- Turns a handle's swing into a push on two plungers 90° apart, one at a time. Heights count from the floor it stands on.
- Body: bore 30 mm up to height 8, then 38 mm up to 55. The part enters from above.
- Plungers: flat heads 19.98 mm across, axes at height 20. In one free position both heads must be at most 16.3 mm from the axis. Locking takes 17.1 to 17.5 mm; beyond 18.6 they jam.
- A fixed sleeve of 24.9 mm passes through the middle.
- Hub: rests at height 55.5. Two opposite slots in its underside, 12 and 10 mm wide and 6.5 mm deep, lie square to the handle, the 12 mm one 90° anticlockwise of it, seen from above. The handle stands 15° anticlockwise of the greatest lift, seen from above.
- Torque 41 N m, push 9 kN. It must stay locked when let go; friction 0.1, greased.
- 3,000 a year.

A push of 9 kN on a flat head is line contact of about 1,000 MPa, so the cam is 16MnCr5, turned, case hardened and ground.

An eccentric of 34 mm, offset 1.1 mm, gives 16.2 mm at both plungers in the free position and 18.1 mm at most. The offset is a third of the friction arm of about 3.4 mm, so the cam holds itself. The eccentric is 22 mm long and, less its chamfer, covers the heads with at least 0.5 mm over at each end.

The journals have 0.04 mm of play. Diameters fall towards the foot, and the eccentric's 18.1 mm reach passes the 19 mm radius of the bore, so the cam drops in. A groove round the upper journal holds grease.

Two lugs, 11.8 and 9.8 mm wide and 6 mm high, drive the hub. Being unequal, they let it fit one way only. The 25.5 mm bore clears the sleeve.

CAD program (FreeCAD, mm):

```python
"""Cam. The eccentric stands out toward +x. z = 0 lies 15 mm below the floor that the cam stands on."""

import FreeCAD as App
import Part
from FreeCAD import Vector

BORE_D = 38
SEAT_D, FLOOR_Z = 30, 15
PLAY = 0.04  # of the ground journals
ECCENTRIC_D, THROW = 34, 1.1  # the throw is a third of the friction arm at 0.1, so the cam holds itself
ECCENTRIC_Z0, ECCENTRIC_Z1 = 24, 46
LUG_TURN = 15  # from the eccentric to the handle, anticlockwise from above
CAM_BORE_D, CAM_EDGE = 25.5, 0.5
GREASE_Z, GREASE_R, GREASE_DEPTH = 62, 2, 0.8  # groove round the upper journal
LUG_WIDTHS, LUG_H, LUG_R, LUG_PLAY = (12, 10), 6, 0.5, 0.2  # unequal, so that the hub fits one way only
HUB_Z = 70.5
TOP_Z = HUB_Z + LUG_H

seat = Part.makeCylinder((SEAT_D - PLAY) / 2, ECCENTRIC_Z0 - FLOOR_Z, Vector(0, 0, FLOOR_Z))
eccentric = Part.makeCylinder(ECCENTRIC_D / 2, ECCENTRIC_Z1 - ECCENTRIC_Z0, Vector(THROW, 0, ECCENTRIC_Z0))
journal = Part.makeCylinder((BORE_D - PLAY) / 2, TOP_Z - ECCENTRIC_Z1, Vector(0, 0, ECCENTRIC_Z1))
cam = seat.fuse([eccentric, journal]).removeSplitter()

# the outermost circle of each level
levels = [
    [e for e in cam.Edges if abs(e.CenterOfMass.z - z) < 0.001]
    for z in (FLOOR_Z, ECCENTRIC_Z0, ECCENTRIC_Z1, TOP_Z)
]
cam = cam.makeChamfer(CAM_EDGE, [max(level, key=lambda e: e.Curve.Radius) for level in levels])

cam = cam.cut(Part.makeTorus(BORE_D / 2 - GREASE_DEPTH + GREASE_R, GREASE_R, Vector(0, 0, GREASE_Z)))

for width, side in zip(LUG_WIDTHS, (1, -1)):
    half = (width - LUG_PLAY) / 2
    for x in (half, -half - BORE_D):
        block = Part.makeBox(BORE_D, BORE_D, 2 * LUG_H, Vector(x, min(0, side * BORE_D), HUB_Z))
        block = block.makeFillet(LUG_R, [e for e in block.Edges if e.BoundBox.YLength > BORE_D / 2])
        cam = cam.cut(block.rotated(Vector(0, 0, 0), Vector(0, 0, 1), LUG_TURN))

cam = cam.cut(Part.makeCylinder(CAM_BORE_D / 2, TOP_Z - FLOOR_Z + 2, Vector(0, 0, FLOOR_Z - 1)))

result = cam.removeSplitter()
Part.show(result)
```
